Design the panel that closes the rear of a robot's pedestal and takes its supplies; 200 are needed a year. The bay is 540 mm wide between the legs. Two 40 mm rails, 280 mm apart between centres, cross it, each with an M4 thread 60 mm from either leg. Only the space between the rails is free behind the panel. It holds three M16 bulkhead unions for paint and air hoses, and two connectors. One connector needs a 35 x 86 mm cut-out with M4 screws at 32 x 103 mm, the other 35 x 64 mm with screws at 32 x 83 mm; their flanges are 44 mm wide and up to 114 mm long. Hands plug and unplug here, in damp air with paint mist.

The panel carries little but its connectors, so 1.5 mm DC01 sheet is enough, laser-cut with every opening in one pass and powder coated. At 536 x 316 mm it leaves 2 mm to each leg and stops 2 mm inside the rails' outer edges.

Measured from the panel's centre, the connectors stand at mid-height, 140 and 205 mm to one side, with 21 mm between their flanges. The unions sit on the other side at 150, 182 and 214 mm, and 80 mm below centre. That is lower than both connectors, so a leaking hose drips past them. All openings fall between the rails.

The sheet is too thin to tap, so the connectors' screws pass through 4.5 mm holes to nuts. The outer edge is broken by 0.3 mm, because hands meet it.

By its screws alone the panel has no sure earth: one connector carries the motors' 220 V, and the powder coat can insulate the sheet from all that it touches. So an M4 stud, 12 mm long, is welded to the back at the panel's centre before coating, with its thread and the metal round its foot masked from the powder. It takes a toothed washer, the M4 ring terminal of a 4 mm2 earth wire to the pedestal's earth screw, and a nut, about 5 mm in all, and holds nothing else: under a connector's nut, the earth would come off with the connector. This needs no further hole, and the stud stands in the free space between the rails. The wire, with an M6 terminal at its other end, is asked of the pedestal's designer.

The part in FreeCAD (millimetres):

```python
"""Rear panel."""

import FreeCAD as App
import Part
from FreeCAD import Vector

FINE_BREAK = 0.3
CLEARANCE = {3: 3.4, 4: 4.5, 5: 5.5, 6: 6.6, 8: 9, 10: 11, 12: 13.5, 16: 17.5}


def corners(a, b, centre=(0, 0)):
    return [(centre[0] + i * a, centre[1] + j * b) for i in (-1, 1) for j in (-1, 1)]


def rounded_plate(length, width, r, thickness, at=(0, 0)):
    """A plate with rounded corners, centred there, its underside on z = 0."""
    box = Part.makeBox(length, width, thickness, Vector(at[0] - length / 2, at[1] - width / 2, 0))
    upright = [e for e in box.Edges if abs(e.CenterOfMass.z - thickness / 2) < 0.01]
    return box.makeFillet(r, upright)


CONNECTOR_CUT = 35
CONNECTOR_PITCH = 32
# the lengths of each connector's cut-out and between its screws
CONNECTORS = {"Power": (86, 103), "Signal": (64, 83)}
PEDESTAL = (640, 780, 446)
TOP_T = 16
LEG, RAIL = 50, 40
BAY = (PEDESTAL[0] - 2 * LEG, PEDESTAL[1] - 2 * LEG)
RAIL_Z = (130, PEDESTAL[2] - TOP_T - RAIL / 2)
PANEL_T, PANEL_GAP, PANEL_SCREW_IN = 1.5, 2, 60
PANEL_Z, PANEL_H = sum(RAIL_Z) / 2, RAIL_Z[1] - RAIL_Z[0] + RAIL - 2 * PANEL_GAP
SOCKETS = [(-115 + 32 * k, 190 - PANEL_Z) for k in range(3)]
UNION_D = 16
UNIONS, INLETS = [(-150 - 32 * k, SOCKETS[0][1]) for k in range(3)], [(205, 0), (140, 0)]  # on the rear panel: the hoses, the arm's power and signals
INLET_BOLTS = [p for (cut, pitch), at in zip(CONNECTORS.values(), INLETS) for p in corners(CONNECTOR_PITCH / 2, pitch / 2, at)]
EARTH_STUD = (4, 12)               # M4 and its length; its thread and the metal round its foot are masked from the powder


def disc(d, at=(0, 0)):
    return Part.makeCylinder(d / 2, PANEL_T, Vector(at[0], at[1], 0))


sheet = rounded_plate(BAY[0] - 2 * PANEL_GAP, PANEL_H, 3, PANEL_T)
rim = [e for e in sheet.Edges if e.CenterOfMass.z > PANEL_T - 0.01]
sheet = sheet.makeChamfer(FINE_BREAK, rim)

screws = corners(BAY[0] / 2 - PANEL_SCREW_IN, (RAIL_Z[1] - RAIL_Z[0]) / 2)
openings = [disc(UNION_D + 0.3, at) for at in UNIONS]
openings += [rounded_plate(CONNECTOR_CUT, cut, 3, PANEL_T, at) for (cut, pitch), at in zip(CONNECTORS.values(), INLETS)]
openings += [disc(CLEARANCE[4], at) for at in INLET_BOLTS + screws]
sheet = sheet.cut(openings)

stud = Part.makeCylinder(EARTH_STUD[0] / 2, EARTH_STUD[1], Vector(0, 0, -EARTH_STUD[1]))  # welded to the back

result = sheet.fuse(stud).removeSplitter()
Part.show(result)
```
